This is the backbone of a drone's body, 60 a year. It carries up to 150 N m of bending between two cast arm carriers, and is the exhaust duct of two fuel cells 160 mm wide, whose fans blow down into it. Stations y run from the tail's tip, heights z from the hull's seam, x from the middle. The belly's floor inside is at z -115.2. Its exhaust slots lie in three rows, each 114 mm wide and 128 mm long, centred at y 413, 551 and 689, and it has two 6 mm drains at x ±30, y 779. Between the battery bay and the front carrier's beam there is room from y 267 to 1101. Fuel cells, formers and a deck rest at z -20 on M3 screws at x ±94, y 289, 309, 517, 555, 700, 763, 798, 838, 858 and 928. The rear carrier has M5 bolts at x ±70, y 342 and 418, through blocks held by M4 screws 8 mm either side of these stations at z -100.2. The front carrier's cheeks are 166 mm over their outer faces, with M4 screws at y 1044 and 1090, z -36 and -92. A power board (M3, x ±71, y 816, 914, 972) and payload mounts (M4, x ±70, y 925, 1080) sit on the floor. Cable harnesses enter from both sides near the board.

The part has to be a beam, a duct and a mounting rail at once. A lipped channel does all three: its floor and webs guide the exhaust, and its lips at z -20 take the screws from above. It is cut by laser from 1 mm 5052-H32 and folded, which needs no tool of its own at 60 a year. The webs' inner faces are 166 mm apart, to fit the cheeks.

The nuts for the lips and the payload mounts, and the board's standoffs, are clinched into the sheet, so nobody has to reach behind it. Three openings of 119 x 132 mm let the exhaust out. Three 54 mm holes in each web pass the harnesses, and two more windows lighten the floor under the board and between the payload mounts.

The weakest section lies beside the first web hole, where a floor window and two lip holes also cut it. It keeps about 5,120 mm³, so 150 N m gives some 29 MPa in plain bending, far below the sheet's yield.

CAD program (FreeCAD, mm):

```python
"""Keel. A lipped channel from the rear arm carrier to the front one; under the fuel cells it is their exhaust duct."""

import FreeCAD as App
import Part
from FreeCAD import Vector

SIDES = (1, -1)
CLEAR = {3: 3.4, 4: 4.5, 5: 5.5}  # clearance holes, ISO 273
CLINCH = {3: (4.2, 6.3, 1.5), 4: (5.4, 7.9, 2)}  # shank, body, height
BELLY = 116
SKIN = 0.8
OUTLET_AT, OUTLET_LENGTH, OUTLET_PITCH, OUTLET_COUNT = (413, 551, 689), 128, 17, 7
DRAINS = [(side * 30, 779) for side in SIDES]
DRAIN_D = 6
SHEET, BEND_R = 1, 1.5
KEEL_FROM, KEEL_TO, KEEL_HALF, KEEL_TOP, LIP_EDGE, LIP_SCREW = 268, 1100, 84, -20, 102, 94
KEEL_BOTTOM = -BELLY + SKIN
FLOOR = KEEL_BOTTOM + SHEET
WEB_WINDOWS, WEB_WINDOW_D, WEB_WINDOW_Z = (828, 895, 962), 54, -66
FORMER = 8
FOOT_REACH = 16
TAIL_FORMER_AT = 277
DECK_FORMER_AT = 712
WING_FRAME_SCREWS = (858, 928)
CLEATS_AT, CLEAT_BOLT_X, CLEAT_PITCH, CLEAT_SCREW_Z = (342, 418), 70, 16, 14
DECK_AT = 818
DECK_PITCH = 40
BOARD_AT = 884
BOARD_WIDTH = 154
BOARD_INSET = 6
BOARD_HOLES = [(side * (BOARD_WIDTH / 2 - BOARD_INSET), y) for side in SIDES for y in (-68, 30, 88)]
CELLS_AT = (413, 659)
CELL_SCREW_PITCH = 208
DAMPER_X = 70
DAMPERS_AT = (925, 1080)
DAMPERS = [(side * DAMPER_X, y) for side in SIDES for y in DAMPERS_AT]
CHEEK_SCREWS = [(y, z) for y in (1044, 1090) for z in (-36, -92)]


def lip_screws():
    """Stations of the screws in the keel's lips: those of the formers, of the controller deck and of the fuel cells."""
    beside = FORMER / 2 + FOOT_REACH / 2
    return ([TAIL_FORMER_AT + beside, DECK_FORMER_AT - beside, *WING_FRAME_SCREWS], [DECK_AT + way * DECK_PITCH / 2 for way in SIDES],
            [y + way * CELL_SCREW_PITCH / 2 for y in CELLS_AT for way in SIDES])


def cleat_screws():
    return [(y + way * CLEAT_PITCH / 2, FLOOR + CLEAT_SCREW_Z) for y in CLEATS_AT for way in SIDES]


def floor_window(y, width, length, radius):
    """A cutter with rounded corners through the floor, centred on the keel at a station."""
    box = Part.makeBox(width, length, SHEET, Vector(-width / 2, y - length / 2, KEEL_BOTTOM))
    upright = [e for e in box.Edges if e.BoundBox.ZLength > SHEET / 2]
    return box.makeFillet(radius, upright)


def keel_floor_cuts():
    cuts = [floor_window(y, OUTLET_COUNT * OUTLET_PITCH, OUTLET_LENGTH + 4, 8) for y in OUTLET_AT]
    cuts.append(floor_window(BOARD_AT - 32, 104, 96, 20))
    cuts.append(floor_window(sum(DAMPERS_AT) / 2, 104, 116, 20))
    holes = [(side * CLEAT_BOLT_X, y, CLEAR[5]) for side in SIDES for y in CLEATS_AT]
    holes += [(x, y, DRAIN_D) for x, y in DRAINS]
    holes += [(x, y, CLINCH[4][0]) for x, y in DAMPERS]
    holes += [(x, BOARD_AT + y, CLINCH[3][0]) for x, y in BOARD_HOLES]
    return cuts + [Part.makeCylinder(d / 2, SHEET, Vector(x, y, KEEL_BOTTOM)) for x, y, d in holes]


def keel_web_holes():
    return [(y, z, CLEAR[4]) for y, z in cleat_screws() + CHEEK_SCREWS] + [(y, WEB_WINDOW_Z, WEB_WINDOW_D) for y in WEB_WINDOWS]


def bend_edges(shape, places):
    """The edges along the keel at the given distances from its middle and heights."""
    return [e for e in shape.Edges
            if any(abs(abs(e.CenterOfMass.x) - x) < 0.01 and abs(e.CenterOfMass.z - z) < 0.01 for x, z in places)]


inner, lip_under = KEEL_HALF - SHEET, KEEL_TOP - SHEET
outline = [(-LIP_EDGE, KEEL_TOP), (-inner, KEEL_TOP), (-inner, FLOOR), (inner, FLOOR), (inner, KEEL_TOP), (LIP_EDGE, KEEL_TOP),
           (LIP_EDGE, lip_under), (KEEL_HALF, lip_under), (KEEL_HALF, KEEL_BOTTOM),
           (-KEEL_HALF, KEEL_BOTTOM), (-KEEL_HALF, lip_under), (-LIP_EDGE, lip_under)]
points = [Vector(x, KEEL_FROM, z) for x, z in outline]
section = Part.Face(Part.makePolygon(points + points[:1]))
keel = section.extrude(Vector(0, KEEL_TO - KEEL_FROM, 0))
keel = keel.makeFillet(BEND_R, bend_edges(keel, [(inner, FLOOR), (KEEL_HALF, lip_under)]))
keel = keel.makeFillet(BEND_R + SHEET, bend_edges(keel, [(inner, KEEL_TOP), (KEEL_HALF, KEEL_BOTTOM)]))

keel = keel.cut(keel_floor_cuts())
keel = keel.cut([Part.makeCylinder(d / 2, 2 * KEEL_HALF, Vector(-KEEL_HALF, y, z), Vector(1, 0, 0))
                 for y, z, d in keel_web_holes()])
keel = keel.cut([Part.makeCylinder(CLINCH[3][0] / 2, SHEET, Vector(side * LIP_SCREW, y, lip_under))
                 for screws in lip_screws() for y in screws for side in SIDES])

result = keel
Part.show(result)
```
